- Holds one inductive switch under a gripper's carriage, so that it looks sideways at a round steel target.
- Datum: the carriage's flat underside, midway between two 4.5 mm through holes. The holes are 20 mm apart, at y = ±10.
- Target: 12 mm in diameter, upright, with its axis at x = −25. It moves up and down only.
- Switch: M12 × 1 thread all along, 50 mm long, 28 g, with a lead at the far end. Its axis must run along x, 20 mm below the datum, with its face at x = −17.5. That leaves a 1.5 mm gap, which has to be adjustable and then stay put.
- A plate below comes up to 90 mm under the datum.
- Shaking and short knocks at each end of the carriage's stroke. Cardboard dust.
- Make ten a year.

The 1.5 mm gap is the only demanding thing here, so the switch screws straight into the holder. One turn shifts it by 1 mm, and a lock nut on the outer face then fixes it.

A block of 30 × 30 × 10 mm is enough, sawn from aluminium flat bar. Its top is milled square, because that face sets the direction of the switch. The 10 mm thickness gives ten turns of M12 × 1 thread.

Two M4 threads in the top, 20 mm apart, take screws from above through the carriage. They end above the level of the switch's hole and stay about 5 mm clear of it. Below the hole 4 mm of metal remains, ample for a 28 g switch. The block ends 60 mm above the highest position of the plate underneath.

CAD program (OpenSCAD, mm):

```openscad
// Switch holder.

$fn = 96;

eps = 0.01;

THREAD = 4;
PITCH = 0.7;
THREAD_L = 11;  // usual depth of a blind thread
SENSOR_THREAD = 12;
SENSOR_DROP = 20;
HOLDER_W = 30;
HOLDER_T = 10;
HOLDER_H = 30;
HOLDER_PITCH = 20;

// Flat-bottomed hole, down from z = 0.
module bore(d, depth) {
    translate([0, 0, -depth])
        cylinder(d = d, h = depth + eps);
}

// The same, ending in the drill's point.
module drilled(d, depth) {
    point = d / 2 / tan(59);
    rotate_extrude()
        polygon([[0, eps], [d / 2, eps], [d / 2, -depth], [0, -depth - point]]);
}

// Blind tapped hole: the thread, and the core hole under it.
module tapped(m, pitch, depth) {
    bore(m, depth);
    drilled(m - pitch, depth + 2.5 * pitch);
}

difference() {
    translate([-HOLDER_T / 2, -HOLDER_W / 2, -HOLDER_H])
        cube([HOLDER_T, HOLDER_W, HOLDER_H]);

    // M12 x 1 for the contact switch
    translate([0, 0, -SENSOR_DROP])
        rotate([0, 90, 0])
            cylinder(d = SENSOR_THREAD, h = HOLDER_T + 2 * eps, center = true);

    for (side = [-1, 1])
        translate([0, side * HOLDER_PITCH / 2, 0])
            tapped(THREAD, PITCH, THREAD_L);
}
```
